On a wrench tester, a hand-cranked cross slide pulls a vertical post sideways. Design the block that joins post, guides and screw.

- Datum: the lead screw's axis, Tr20 × 4. Its nut has a 30 mm body and a flange with two M5 screws on a 39 mm circle.
- Two 20 mm guide rods run 47 mm above and below the screw, in bushes 32 mm outside and 80 mm long overall. Each bush has a square flange with four M5 screws on a 43 mm circle.
- The post stands 80 mm above the screw: 30 mm shoulder, M20 × 1.5 stud 16 mm long.
- A fixed beam lies 27.5 mm from the screw's axis.
- Of 450 mm between end plates, 24 mm go to stops; at least 340 mm must remain as travel.
- 700 N along the travel, up to 535 mm up the post. 40 a year.

The carriage must hold a tall lever square to its rods, so it is one solid block of S235, milled and nickel-plated. At one a bench, a welded one would need as much machining after welding.

It is 52 mm wide, which leaves 1.5 mm to the beam. It is 70 mm long, so the 80 mm bushes and not the block set the travel: 450 - 24 - 80 = 346 mm. All three bores run right through from one face, and the flanges of bushes and nut are screwed to that same face, so their alignment comes from a single clamping.

At 160 mm tall it leaves 17 mm of steel above the upper bush. The stud's thread goes through that wall, and the 16 mm stud stops 1 mm short of the bush. With the force at the post's top, 375 Nm tips over the edge of the shoulder and pulls on the stud with about 25 kN. The full 17 mm is therefore threaded.

CAD program (OpenSCAD, mm):

```openscad
// Carriage.

$fn = 96;

PITCH = 0.8;  // M5
LEAD_IN = 0.6;
ROD_Z = 47;
END_H = 160;
CARRIAGE_L = 70;
CARRIAGE_W = 52;
STUD_D = 20;
LINEAR_HOLES = 43;
NUT_PCD = 39;
eps = 0.01;

// Holes start at z = 0 and go down.
module drill(d, depth) {
    translate([0, 0, -depth])
        cylinder(d = d, h = depth + eps);
}

// Blind threads, with the tap drill 2.5 pitches deeper.
module tap(size, pitch, depth) {
    drill(size, depth);
    drill(size - pitch, depth + 2.5 * pitch);
}

// A fitting hole with a lead-in.
module fit_hole(d, depth) {
    drill(d, depth);
    translate([0, 0, -LEAD_IN])
        cylinder(r1 = d / 2, r2 = d / 2 + LEAD_IN + eps, h = LEAD_IN + eps);
}

module on_circle(pcd, count, start = 45) {
    for (k = [0 : count - 1])
        rotate([0, 0, start + 360 * k / count])
            translate([pcd / 2, 0, 0])
                children();
}

// z = 0 is the face toward the handwheel, y is up.
module carriage() {
    difference() {
        translate([-CARRIAGE_W / 2, -END_H / 2, -CARRIAGE_L])
            cube([CARRIAGE_W, END_H, CARRIAGE_L]);

        for (y = [-ROD_Z, ROD_Z])
            translate([0, y, 0]) {
                fit_hole(32, CARRIAGE_L + eps);
                on_circle(LINEAR_HOLES, 4)
                    tap(5, PITCH, 12);
            }

        drill(30.2, CARRIAGE_L + eps);

        on_circle(NUT_PCD, 2, start = 0)
            tap(5, PITCH, 12);

        translate([0, END_H / 2, -CARRIAGE_L / 2])
            rotate([-90, 0, 0])
                drill(STUD_D, END_H / 2 - ROD_Z);
    }
}

carriage();
```
